A robot joint's brake slips at a torque that we set by squeezing a disc spring. Please design the piece that squeezes it, is adjusted after running in, and then stays put.

Take the spring's lower seat as z 0, on the motor shaft's axis. The spring is Ø39.6, 1.75 mm high when free and about 1.4 mm when set, and is pressed at its outer rim. It needs 220 to 450 N, depending on friction, set so that the slip torque is within 5 %; at 1.4 mm it gives 380 N. The spring must also be centred.

A hub offers a male thread M38 × 0.75 from z 1.8 to 8.0. A code disc of radius 20.5 sits on the hub at z 8.0. Star arms sweep past 1.0 mm below z 0, and a fixed pin stands outside radius 26. Spring and hub spin at up to 3,030 rpm. 6,000 a year.

This is a ring nut, turned from 6061-T6. The load of 450 N is small for a 38 mm thread, and aluminium adds little inertia to the spinning shaft.

Its face presses the spring's rim at z 1.4. A skirt of Ø40 bore hangs 1.1 mm below that face and centres the spring with 0.2 mm of play all round. It ends 1.3 mm above the star's arms. Outside, Ø44 leaves 4 mm to the pin. The top ends at z 7.2, which is 0.8 mm under the code disc.

The fine pitch makes the setting possible. A disc spring softens as it flattens: by the usual disc spring formula, this one, of 0.9 mm strip, has a rate of about 1,060 N/mm at 220 N and 780 N/mm at 380 N. So 5 % of 380 N is 0.024 mm, or 12° of turning, and 5 % of 220 N is 0.010 mm, or 5°. Even 5° is 1.9 mm at the nut's rim, which a fitter can manage by hand.

Three blind 2 mm holes take a hook spanner and stop halfway through the 3 mm wall, clear of the thread. A fourth goes right through for an M2 locking screw.

The part in FreeCAD (millimetres):

```python
"""Large brake nut. The origin lies on the shaft's axis, 23.5 mm below the spring's lower seat."""

import FreeCAD as App
import Part
from FreeCAD import Vector

SPRING_OUTER = 39.6
SPRING_FITTED = 1.4
NUT_THREAD = 38
BRAKE_SEAT = 19.5
WASHER = 1
STAR = 2
SPRING_SEAT = BRAKE_SEAT + 2 * WASHER + STAR
NUT_WALL = 3
NUT_HEIGHT = 5.8
NUT_SKIRT = 1.1
NUT_CHAMFER = 0.3
NUT_HOLE_Z = 27.5
SPANNER_HOLES, SPANNER_HOLE = (0, 90, 270), 2


def nut_hole(angle, radius, depth):
    """A drill that enters the nut's outside and points at the axis."""
    outward = App.Rotation(Vector(0, 0, 1), angle).multVec(Vector(1, 0, 0))
    start = outward * (NUT_THREAD / 2 + NUT_WALL) + Vector(0, 0, NUT_HOLE_Z)
    return Part.makeCylinder(radius, depth, start, -outward)


bore_r = NUT_THREAD / 2
outer_r = bore_r + NUT_WALL
skirt_r = SPRING_OUTER / 2 + 0.2
face = SPRING_SEAT + SPRING_FITTED
skirt_z = face - NUT_SKIRT
top = face + NUT_HEIGHT

brake_nut_profile = Part.makePolygon([
    Vector(bore_r, 0, face),
    Vector(skirt_r, 0, face),
    Vector(skirt_r, 0, skirt_z + NUT_CHAMFER),
    Vector(skirt_r + NUT_CHAMFER, 0, skirt_z),
    Vector(outer_r - NUT_CHAMFER, 0, skirt_z),
    Vector(outer_r, 0, skirt_z + NUT_CHAMFER),
    Vector(outer_r, 0, top),
    Vector(bore_r, 0, top),
    Vector(bore_r, 0, face),
])
nut = Part.Face(brake_nut_profile).revolve(Vector(0, 0, 0), Vector(0, 0, 1), 360)

holes = [nut_hole(a, SPANNER_HOLE / 2, NUT_WALL / 2) for a in SPANNER_HOLES]
holes.append(nut_hole(180, 1, NUT_WALL + 1))

result = nut.cut(holes)
Part.show(result)
```
